Each camera housing on the robot's head closes with a flat lid, and the camera hangs from that lid so that both lift out together. Design the piece between them.

Take the lid's underside as z 0 and the tilt axis as y 0, with y toward the lens. Two M4 studs come down through the lid at y 40 and −60 and stick out 8 mm. The camera looks along y, and its optical axis must lie 49 below the lid. Its mounting face is 30 above that axis and has two M3 threads, at y 8 and −25. The camera needs a little sideways adjustment to centre it in its window. The heaviest weighs 0.29 kg, and shocks reach 3 g. The space is sealed and dry. Annual quantity is 120.

The camera's mounting face has to be 49 − 30 = 19 mm below the lid. A hat-shaped strip bridges that: two flanges under the lid, two legs and a floor 19 down. I laser cut it from 1.5 mm 5052 and make four bends. A solid spacer would fill the space the screws need.

The strip is 40 wide. Its flanges have 4.5 mm holes for the studs, with the legs far enough away for M4 nuts. The camera's screws are put in from above, inside the hat, before the lid goes on. Their holes are slots of 6 × 3.4 lying across the view, which gives 1.5 mm of adjustment each way.

At 3 g the camera pulls with 8.5 N. Over the 100 mm between studs that is about 210 N mm on 15 mm³, or 14 MPa.

CAD program (FreeCAD, mm):

```python
"""Camera sled. Hangs the camera under the lid"""

import FreeCAD as App
import Part
from FreeCAD import Vector

CLEAR = {3: 3.4, 4: 4.5, 5: 5.5, 6: 6.6, 8: 9}
VISOR_POSTS = (40, -60)
SLED_W = 40
SLED_T, SLED_DROP, CAMERA_SCREWS = 1.5, 19, (-25, 8)


def bore(place, d, depth):
    """The room of a plain hole that goes in at place, against its z axis."""
    return Part.makeCylinder(d / 2, depth, place, Vector(0, 0, -1))


def keyseat(place, length, depth, width):
    """The room of a round-ended slot that lies along x and goes in against z."""
    r = width / 2
    c = length / 2 - r
    wire = Part.Wire([
        Part.LineSegment(Vector(-c, -r, 0), Vector(c, -r, 0)).toShape(),
        Part.Arc(Vector(c, -r, 0), Vector(c + r, 0, 0), Vector(c, r, 0)).toShape(),
        Part.LineSegment(Vector(c, r, 0), Vector(-c, r, 0)).toShape(),
        Part.Arc(Vector(-c, r, 0), Vector(-c - r, 0, 0), Vector(-c, -r, 0)).toShape(),
    ])
    return Part.Face(wire).extrude(Vector(0, 0, -depth)).translated(place)


def round_bends(shape, corners, r):
    """Rounds the edges along x that pass through the corners (y, z)."""
    middles = [Vector(0, y, z) for y, z in corners]
    edges = [e for e in shape.Edges if any((e.CenterOfMass - m).Length < 1e-3 for m in middles)]
    return shape.makeFillet(r, edges)


front, rear = VISOR_POSTS
y0, y1 = rear + 11, front - 11
floor = SLED_T - SLED_DROP

# The section of bent sheet, as (y, z) along its upper and lower face
upper = [(front + 8, 0), (y1, 0), (y1, floor), (y0, floor), (y0, 0), (rear - 8, 0)]
lower = [(front + 8, -SLED_T), (y1 + SLED_T, -SLED_T), (y1 + SLED_T, -SLED_DROP),
         (y0 - SLED_T, -SLED_DROP), (y0 - SLED_T, -SLED_T), (rear - 8, -SLED_T)]
points = [Vector(-SLED_W / 2, y, z) for y, z in upper + lower[::-1]]
sled = Part.Face(Part.makePolygon(points + points[:1])).extrude(Vector(SLED_W, 0, 0))

# Inner and outer radii of the bends
sled = round_bends(sled, [upper[2], upper[3], lower[1], lower[4]], SLED_T)
sled = round_bends(sled, [upper[1], upper[4], lower[2], lower[3]], 2 * SLED_T)

rooms = [bore(Vector(0, y, 0), CLEAR[4], SLED_T) for y in VISOR_POSTS]
rooms += [keyseat(Vector(0, y, floor), 6, SLED_T, CLEAR[3]) for y in CAMERA_SCREWS]
sled = sled.cut(rooms)

result = sled
Part.show(result)
```
